A pipetting head has eight cylinders in an aluminium block, each with an O-ring in its open top. One part must close all eight glands and keep the cylinders down. Datum: the middle of the row on the block's top; x outward, y along the row.

- Cylinders: 9 mm apart, tops flush in 8 mm recesses. Each gland is 6.2 mm wide, and a 4.5 mm piston passes through it.
- Force: seating tips pushes the eight cylinders up with 130 N together, 200 N at peak.
- Two 3 mm ejector rods slide through at x = 4.5, y = ±18. Round each, a return spring, 4.6 mm outside and 3.8 mm inside, stands on the part.
- Two 4 mm guide rods stand at x = 2, y = ±39.
- Room: x from −6 to 8. Beyond y = ±35, a moving bar comes down to 2 mm above the block.
- The block may be tapped between the recesses.
- 200 a year.

The moving bar leaves only 2 mm at the ends, so the part is a 1.5 mm plate, 13.6 × 71 mm. In so thin a plate, stainless steel stays flat over the rings.

Six M2 screws hold it, in pairs on both sides of the row, at its middle and 27 mm either way. Each pair sits between two cylinders, where the block has metal. With screws on one side only, the push would pry the plate up.

Between pairs, three cylinders press with 25 N each at peak. Taken as a simple beam, that is 281 N mm. Across a piston hole the modulus is (13.6 − 4.8) × 1.5² / 6 = 3.3 mm³, so the stress is about 85 MPa, well under yield.

The piston holes are 4.8 mm, 0.15 mm clear all round once the plate is centred, with a lead-in on top. They leave most of each ring covered. The outline is laser-cut; piston, rod and screw holes are drilled in a jig, and tumbling takes off the burrs.

The screws don't centre the plate: their 2.4 mm holes let it shift 0.2 mm, and it would rub on the pistons and ejector rods. So before they are tightened, a stepped pin goes into each rod hole, 3.25 mm thick in the plate's 3.3 mm hole and 3.05 mm in the block's 3.1 mm hole below. The plate can then shift 0.05 mm at the pins and 0.09 mm at the end pistons, which stay clear.

The model, in build123d:

```python
"""Seal plate 200. The row lies at x = 9, so each x here is the brief's plus 9; z = 0 is the block's top."""

from build123d import *

UP = (0, 0, 1)
HANG = (Align.CENTER, Align.CENTER, Align.MAX)
CUT, SIDES = Mode.SUBTRACT, (-1, 1)
CLEAR = {2: 2.4, 2.5: 2.9, 3: 3.4, 4: 4.5, 5: 5.5, 6: 6.6}
WELL_PITCH = 9
CHANNELS = 8
LEAD_IN = 0.4
FIN_T = 6
NOZZLES = [(WELL_PITCH, (k - (CHANNELS - 1) / 2) * WELL_PITCH) for k in range(CHANNELS)]
BLOCK_X = (FIN_T / 2, 16.9)
PLATE_T = 1.5
BIG_PISTON = 4.5
EJECT_RODS = [(13.5, s * 18) for s in SIDES]
PLATE_SCREWS, PLATE_HALF = [(WELL_PITCH + s * 3.8, y) for s in SIDES for y in (-27, 0, 27)], 35.5
BAR_X = (4.7, 16.7)


def facing(out, points, datum=Location()):
    """A place at each point, with its z along out."""
    return [datum * Location(Plane(p, z_dir=out)) for p in points]


def level(points, z):
    return [(x, y, z) for x, y in points]


def holes(out, points, d, depth):
    """Holes from points on the face that looks along out."""
    with Locations(*facing(out, points)):
        Cylinder(d / 2, depth, align=HANG, mode=CUT)


def seats(out, points, d, depth):
    """Bores with a lead-in."""
    holes(out, points, d, depth)
    with Locations(*facing(out, points)):
        Cone(d / 2, d / 2 + LEAD_IN, LEAD_IN, align=HANG, mode=CUT)


def outline(plane, corners):
    """A polygon on a plane; a third number rounds its corner."""
    with BuildSketch(plane) as sketch:
        area = sum(a[0] * b[1] - a[1] * b[0] for a, b in zip(corners, [*corners[1:], corners[0]]))
        Polygon(*[c[:2] for c in (corners if area > 0 else corners[::-1])], align=None)
        for u, v, radius in (c for c in corners if len(c) == 3):
            fillet(sketch.vertices().sort_by_distance((u, v, 0))[0], radius)
    return sketch.sketch


def head_plan(z, xs, half, radius=1.5):
    """Square on the side of lower x, rounded on the outer side."""
    return outline(Plane.XY.offset(z), [(xs[0], -half), (xs[1], -half, radius), (xs[1], half, radius), (xs[0], half)])


piston = BIG_PISTON

with BuildPart() as plate:
    extrude(head_plan(0, (BLOCK_X[0] + 0.1, BAR_X[1]), PLATE_HALF), PLATE_T)
    seats(UP, level(NOZZLES, PLATE_T), piston + 0.3, PLATE_T)
    holes(UP, level(EJECT_RODS, PLATE_T), 3.3, PLATE_T)
    holes(UP, level(PLATE_SCREWS, PLATE_T), CLEAR[2], PLATE_T)

result = plate.part
```
